Design the cover for the rear of a collaborative robot's wrist. Operators take hold of the wrist here to guide the arm by hand, and press a round keypad of 38 mm diameter that is stuck on the outside. Its lead ends in a plug that needs a 10 mm hole.

Datum is the seat: a foam gasket of 104 mm outside diameter, with four M3 screws on a 94 mm circle at 45° and every 90°. Heads are 5.5 mm. The joint's drive stands out through the seat by 31 mm, on an axis 5 mm from the seat's centre toward -Y. Its circuit board is 71 mm across, close to the seat, and everything above it is narrower. A 5 mm harness comes up beside the board, 36 mm from the seat's centre toward +Y, and loops over to its plug some 28 mm above the seat. The keypad's lead needs slack above the drive.

Expect splashes and hand pressure. Quantity: 300 a year.

Drive height and keypad settle this shape. A dome 44 mm high has about 41 mm of room inside, so some 10 mm stay free above the drive for the keypad's lead.

The top is a flat of 48 mm diameter, which gives the 38 mm keypad a 5 mm margin. The 10 mm hole in its middle disappears under the keypad. From the 104 mm seat the dome narrows steadily and its centre moves 10 mm toward +Y. Apart from the screw pockets, its skin is smooth where a hand closes round it.

I mould it in ABS with a 2.5 mm wall, 2.2 mm round the screw pockets. Every side tapers upward, so two mould halves are enough and no slides are needed. The four screws sit in outward-open pockets, 7 mm wide with 1.5° of draft, on ears 3 mm thick. The pocket walls keep the screw holes outside the sealed room.

The part in FreeCAD (millimetres):

```python
"""Wrist cap."""

import math
import FreeCAD as App
import Part
from FreeCAD import Vector

WRIST_CAP = [(0, 0, 52, 52, 0), (3, 17, 47, 47, 0), (7, 33, 40, 41, 0), (9, 41, 33, 34, 0), (10, 44, 24, 24, 0)]
CAP_WALL = 2.5
CAP_EAR = 3
CLEARANCE = {2.5: 2.9, 3: 3.4, 4: 4.5, 5: 5.5, 6: 6.6, 8: 9, 10: 11, 12: 13.5}


def polar(r, angle):
    return r * math.cos(math.radians(angle)), r * math.sin(math.radians(angle))


def spaced(count, start=0):
    return [start + 360 * k / count for k in range(count)]


def bolt_circle(r, angles, z):
    return [Vector(*polar(r, a), z) for a in angles]


def cutters(places, d, depth):
    """Drills for like holes; each place is a mouth."""
    return [Part.makeCylinder(d / 2, depth + 0.5, place - Vector(0, 0, depth)) for place in places]


def slot(r, width, z):
    h = width / 2
    return Part.Wire([
        Part.LineSegment(Vector(r, -h, z), Vector(r + 40, -h, z)).toShape(),
        Part.Arc(Vector(r + 40, -h, z), Vector(r + 40 + h, 0, z), Vector(r + 40, h, z)).toShape(),
        Part.LineSegment(Vector(r + 40, h, z), Vector(r, h, z)).toShape(),
        Part.Arc(Vector(r, h, z), Vector(r - h, 0, z), Vector(r, -h, z)).toShape(),
    ])


def notch(r, width, z0, z1, angles):
    """Drafted pockets, open outward, whose round ends are centred on the circle r."""
    grown = width + 2 * (z1 - z0) * math.tan(math.radians(1.5))
    pocket = Part.makeLoft([slot(r, width, z0), slot(r, grown, z1)], True, True)
    return [pocket.rotated(Vector(0, 0, 0), Vector(0, 0, 1), angle) for angle in angles]


def row_plane(row):
    y, z, _, _, lean = row
    return App.Placement(Vector(0, y, z), App.Rotation(Vector(1, 0, 0), -lean))


def even(rows):
    """Rows at even steps, on curves that pass through the given ones and never overshoot them."""
    steps = [math.dist(a[:3], b[:3]) for a, b in zip(rows, rows[1:])]
    rates = [[(v - u) / h for u, v in zip(a, b)] for a, b, h in zip(rows, rows[1:], steps)]
    slopes = [rates[0], *([2 * p * q / (p + q) if p * q > 0 else 0 for p, q in zip(a, b)] for a, b in zip(rates, rates[1:])), rates[-1]]
    out, count = [], 2 * len(rows)
    for i in range(count - 1):
        s, k = i * sum(steps) / (count - 1), 0
        while s > steps[k]:
            s, k = s - steps[k], k + 1
        t, h = s / steps[k], steps[k]
        out.append([(1 + 2 * t) * (1 - t) ** 2 * a + t * (1 - t) ** 2 * h * p + t * t * (3 - 2 * t) * b + t * t * (t - 1) * h * q
                    for a, b, p, q in zip(rows[k], rows[k + 1], slopes[k], slopes[k + 1])])
    return [*out, rows[-1]]


def sections(rows):
    """The ovals of a skin."""
    wires = []
    for row in even(rows):
        plane = row_plane(row)
        turns = [math.radians(30 * k) for k in range(12)]
        points = [plane.multVec(Vector(-row[3] * math.sin(t), row[2] * math.cos(t), 0)) for t in turns]
        oval = Part.BSplineCurve()
        oval.interpolate(Points=points, PeriodicFlag=True, Parameters=[float(k) for k in range(13)])
        wires.append(Part.Wire([oval.toShape()]))
    return wires


def inside_of(rows):
    """A cap's rows, moved in by its wall."""
    inner = []
    for k, (y, z, a, b, lean) in enumerate(rows):
        low, high = rows[max(k - 1, 0)], rows[min(k + 1, len(rows) - 1)]
        slope = math.atan2(low[3] - high[3], high[1] - low[1])
        across, down = CAP_WALL * math.cos(slope), CAP_WALL * math.sin(slope)
        inner.append((y, z - down, a - across, b - across, lean))
    return inner


def cap_screws(rows):
    return cutters(bolt_circle(rows[0][2] - 5, spaced(4, 45), CAP_EAR), CLEARANCE[3], CAP_EAR + 1)


def cap_outside(rows):
    body = Part.makeLoft(sections(rows), True, False, False, 8)
    return body.cut(notch(rows[0][2] - 5, 7, CAP_EAR, rows[-1][1] + 20, spaced(4, 45)))


def cap_room(rows):
    body = Part.makeLoft(sections(inside_of(rows)), True, False, False, 8)
    return body.cut(notch(rows[0][2] - 5, 11, -3, rows[-1][1] + 20, spaced(4, 45)))


def cap(rows, holes):
    piece = cap_outside(rows).cut(cap_room(rows))
    return piece.cut(cap_screws(rows) + holes)


KEYPAD_AT = Vector(0, *WRIST_CAP[-1][:2])
KEYPAD_HOLE = cutters([KEYPAD_AT], 10, CAP_WALL + 1)  # passes the lead's plug

result = cap(WRIST_CAP, KEYPAD_HOLE)
Part.show(result)
```
